- A cam lock sits in a door hole. When the door is pulled, its cam tips the lock, and the underside of its head wants to leave the sheet. This part holds it there.
- Load: 66 N, pulling the lock forward out of the hole, about 9 mm below the axis.
- Datum: door's front face on the lock's axis, rearward positive.
- Seat: a flat 7.8 mm below the axis, 7 mm wide at its rear end, reaching 17.5 mm back.
- Studs: two, 1.5 mm thick, at 16.1 mm, 1.8 mm either side of the middle.
- Hole 19.1 mm in sheet of 0.7 to 1.5 mm. The lock is pushed in from the front by hand, so the part must duck through and spring out by itself.
- A pocket 3.2 mm wide runs 1.7 mm back from the datum.
- 200,000 a year, used indoors.

The 66 N should run along the strip, not bend it. So the leaf is rooted at the rear and points forward, with square shoulders that meet the back of the sheet.

It is 0.3 mm carbon steel strip, 7 mm wide, pierced and formed while soft, then hardened, tempered and blackened. The ramp rises forward to a ridge 10.9 mm below the axis. The hole's edge lies 8.9 mm below at this width, so the leaf moves only 2 mm as it passes. A single leaf can bear that: about 10 N flattens it, at an estimated 1,250 MPa, which samples must confirm.

In front of the ridge a 2.5 mm wide tongue slopes back toward the axis. It bears in the hole and takes up the differences in sheet thickness. It ducks into the pocket during fitting. Two 1.6 mm holes go over the studs.

The part in FreeCAD (millimetres):

```python
"""Lower clip.

The origin is the middle of the seat's rear end, 17.5 behind the brief's datum and 7.8 below the axis.
x runs forward, toward the door, and z down, away from the axis.
"""

import math

import FreeCAD as App
import Part
from FreeCAD import Vector

STUD_X = 1.8
CLIP_W, CLIP_BEND_R, CLIP_CORNER = 7, 0.65, 0.5
TONGUE_W, TONGUE_L, TONGUE_R = 2.5, 1.5, 0.2
STUD_HOLE_D, STUD_HOLE_X = 1.6, 1.4
LOWER_T = 0.3
LOWER_LEGS = [(2.8, 6), (4.3, 11.5), (7.7, -42), (1.8, 0)]


def beside(station, distance):
    """The point at a distance to the left of a station (x, z, heading)."""
    x, z, heading = station
    a = math.radians(heading)
    return x - distance * math.sin(a), z + distance * math.cos(a)


def leaf_line(legs, thickness):
    """The middle line of a clip, from the end of its root: the ends of its legs and the middles of its bends."""
    stations = [(0, thickness / 2, 0)]
    for length, bend in legs:
        x, z, heading = stations[-1]
        a = math.radians(heading)
        stations.append((x + length * math.cos(a), z + length * math.sin(a), heading))
        if bend:
            radius = math.copysign(CLIP_BEND_R + thickness / 2, bend)
            centre = beside(stations[-1], radius)
            for turned in (heading + bend / 2, heading + bend):
                stations.append((*beside((*centre, turned), -radius), turned))
    return stations


def along(side):
    """Draws one side of the leaf, leg by leg and bend by bend."""
    edges = []
    for first, start, middle, end in zip(side[0::3], side[1::3], side[2::3], side[3::3]):
        edges.append(Part.LineSegment(first, start).toShape())
        edges.append(Part.Arc(start, middle, end).toShape())
    edges.append(Part.LineSegment(side[-2], side[-1]).toShape())
    return edges


def upright_edges(shape):
    """The edges of a shape that run along z."""
    return [e for e in shape.Edges if abs(e.tangentAt(e.FirstParameter).z) > 0.999999]


def shoulders(thickness):
    """What is trimmed away beside the tongue, about its tip."""
    blocks = []
    for y in (-TONGUE_W / 2 - CLIP_W, TONGUE_W / 2):
        block = Part.makeBox(2 * TONGUE_L, CLIP_W, 2 * thickness, Vector(-TONGUE_L, y, -thickness))
        blocks.append(block.makeFillet(TONGUE_R, upright_edges(block)))
    return Part.makeCompound(blocks)


legs = LOWER_LEGS
thickness = LOWER_T

line, notches = leaf_line(legs, thickness), shoulders(thickness)
lower = [beside(station, -thickness / 2) for station in line]
upper = [beside(station, thickness / 2) for station in reversed(line)]
lower = [Vector(x, -CLIP_W / 2, z) for x, z in lower]
upper = [Vector(x, -CLIP_W / 2, z) for x, z in upper]

profile = along(lower) + [Part.LineSegment(lower[-1], upper[0]).toShape()]
profile += along(upper) + [Part.LineSegment(upper[-1], lower[0]).toShape()]
leaf = Part.Face(Part.Wire(profile)).extrude(Vector(0, CLIP_W, 0))
leaf = leaf.makeFillet(CLIP_CORNER, upright_edges(leaf))

x, z, heading = line[-1]
notches.Placement = App.Placement(Vector(x, 0, z), App.Rotation(Vector(0, 1, 0), -heading))
leaf = leaf.cut(notches)

stud_holes = Part.makeCompound(
    [Part.makeCylinder(STUD_HOLE_D / 2, thickness, Vector(STUD_HOLE_X, y, 0)) for y in (-STUD_X, STUD_X)]
)

result = leaf.cut(stud_holes)
Part.show(result)
```
